The last gear of a robot vacuum's drive turns the wheel's steel axle with up to 0.9 N m, both ways, at about 87 rpm in grease. Heights start at the lower of two thrust washers, 10 mm across and 14.3 mm apart: a nylon pinion with 12 teeth of module 0.8, shift +0.3, spans 1 to 9 mm at 16.8 mm centre distance, its larger wheel, 12.4 mm in radius, follows from 9 to 13 mm, and the 4.96 mm axle has a knurl, 5.1 mm at its blank, from 1 to 7 mm. The reduction is 2.5:1, and 300,000 gears are made each year.

At 12 mm pitch radius, 0.9 N m is 75 N on the teeth. Thirty teeth of module 0.8, 8 mm wide, meet the pinion over 7 mm; the root stress is estimated at 35 MPa, against about 65 MPa yield. Acetal suits the nylon pinion.

- The gear is moulded round the axle's knurl, which saves a key and a pressing step. There the torque makes 0.9 / 0.00255 = 353 N over 96 mm², or 3.7 MPa of shear.
- The 2.4 mm web is sunk 2.8 mm from each face. A 2.2 mm rim backs the teeth.
- Below, a boss of 4.8 mm radius runs on the washer.
- Above, the hub must pass the pinion's large wheel, which leaves 4.4 mm from the axis. It is 3.9 mm in radius at its root.
- The hub ends 14 mm up, which leaves 0.3 mm of end play.

The part in build123d (millimetres):

```python
"""Output gear. Its heights start at the lower washer's upper face, which lies at z = 23.4 here."""

from functools import cache
from math import acos, asin, cos, degrees, hypot, pi, radians, sin, sqrt, tan
from build123d import *

DRAFT = 1
FACE_Z = 44.3
COVER_FLOOR = 1.6
MESHES = [(0.5, 13, 41), (0.6, 15, 42), (0.7, 13, 34), (0.8, 12, 30)]
SHIFT, BACKLASH, PRESSURE_ANGLE = 0.3, 0.12, 20                 # the pinions are shifted out, the wheels in
ROOT_FILLET = 0.4                                               # in modules
OUTPUT_Z, OUTPUT_HUB_R, OUTPUT_RIM, OUTPUT_WEB, OUTPUT_THRUST_R = (23.4, 31.4), 3.8, 2.2, 2.4, 4.8
AXLE_D, AXLE_Z, AXLE_END_PLAY = 4.96, (4.6, 42.2), 0.3
AXLE_END_D, AXLE_END_TO = 3.9, 13.5                             # 4.15 over its knurl, which passes the bush; the wheel stops on the shoulder
GEAR_SEAT_D, GEAR_SEAT_Z = 5.1, (24.4, 30.4)                    # knurled; the output gear is moulded round it
BUSH_LENGTH = 4
WASHER_THICK = 1
COVER_BUSH_Z = FACE_Z - COVER_FLOOR - BUSH_LENGTH
OUTPUT_HUB_TO = COVER_BUSH_Z - WASHER_THICK - AXLE_END_PLAY


def polar(r, angle, at=(0, 0)):
    return (at[0] + r * cos(radians(angle)), at[1] + r * sin(radians(angle)))


def slope(angle):
    return tan(radians(angle))


def section(*points):
    """A half section (r, z) for a revolve about z."""
    return Face(Wire.make_polygon([(r, 0, z) for r, z in points]))


def post(at, r, z0, z1, draft=DRAFT):
    """A round boss or core pin, r at its root z0, that narrows toward z1."""
    tip, way = r - abs(z1 - z0) * slope(draft), Plane((*at, z0), z_dir=(0, 0, z1 - z0))
    return Solid.make_cone(r, tip, abs(z1 - z0), way) if draft else Solid.make_cylinder(r, abs(z1 - z0), way)


def teeth(module, count, shift, z):
    """An involute spur gear with filleted roots and a tooth on x; each gear gives half of the backlash."""
    pitch, alpha, blend = module * count / 2, radians(PRESSURE_ANGLE), module * ROOT_FILLET
    base, tip, root = pitch * cos(alpha), pitch + module * (1 + shift), root_radius(module, count, shift)
    involute = lambda r: tan(acos(min(base / r, 1))) - acos(min(base / r, 1))
    thick = module * (pi / 2 + 2 * shift * tan(alpha)) - BACKLASH / 2
    half = lambda r: degrees(thick / (2 * pitch) + involute(pitch) - involute(r))
    # the fillet meets the involute, or else the radial flank under the base circle
    centre = root + blend
    if centre > hypot(base, blend):
        foot, toe = hypot(base, sqrt(centre ** 2 - base ** 2) - blend), half(centre) + degrees(blend / base)
    else:
        foot, toe = sqrt(centre ** 2 - blend ** 2), half(base) + degrees(asin(blend / centre))
    radii = [foot + (tip - foot) * k / 6 for k in range(7)]
    edges = []
    for k in range(count):
        on = lambda r, angle: Vector(*polar(r, 360 * k / count + angle), z)
        along = lambda angle: Vector(*polar(1, 360 * k / count + angle + 90))
        edges += [Edge.make_tangent_arc(on(root, -toe), along(-toe), on(foot, -half(foot))),
                  Edge.make_spline([on(r, -half(r)) for r in radii]),
                  Edge.make_three_point_arc(on(tip, -half(tip)), on(tip, 0), on(tip, half(tip))),
                  Edge.make_spline([on(r, half(r)) for r in radii[::-1]]),
                  Edge.make_tangent_arc(on(root, toe), -along(toe), on(foot, half(foot))),
                  Edge.make_three_point_arc(on(root, toe), on(root, 180 / count), on(root, 360 / count - toe))]
    return Face(Wire(edges))


def root_radius(module, count, shift):
    return module * (count / 2 - 1.25 + shift)


@cache
def make_output_gear():
    (module, _, count), (z0, z1) = MESHES[3], OUTPUT_Z
    rim, recess = root_radius(module, count, -SHIFT) - OUTPUT_RIM, (z1 - z0 - OUTPUT_WEB) / 2
    with BuildPart() as gear:
        extrude(teeth(module, count, -SHIFT, z0), z1 - z0, dir=(0, 0, 1))
        add([post((0, 0), rim, z0, z0 + recess), post((0, 0), rim, z1, z1 - recess)], mode=Mode.SUBTRACT)
        add([post((0, 0), OUTPUT_THRUST_R, z0 + recess, z0), post((0, 0), OUTPUT_HUB_R + 0.1, z1 - recess, OUTPUT_HUB_TO)])
        revolve(section(*axle_profile()), Axis.Z, mode=Mode.SUBTRACT)
    return gear.part


def axle_profile():
    (z0, z1), (s0, s1) = AXLE_Z, GEAR_SEAT_Z
    end, shaft, seat = AXLE_END_D / 2, AXLE_D / 2, GEAR_SEAT_D / 2
    return [(0, z0), (end - 0.3, z0), (end, z0 + 0.3), (end, AXLE_END_TO), (shaft, AXLE_END_TO), (shaft, s0), (seat, s0), (seat, s1), (shaft, s1),
            (shaft, z1 - 0.3), (shaft - 0.3, z1), (0, z1)]


result = make_output_gear()
```
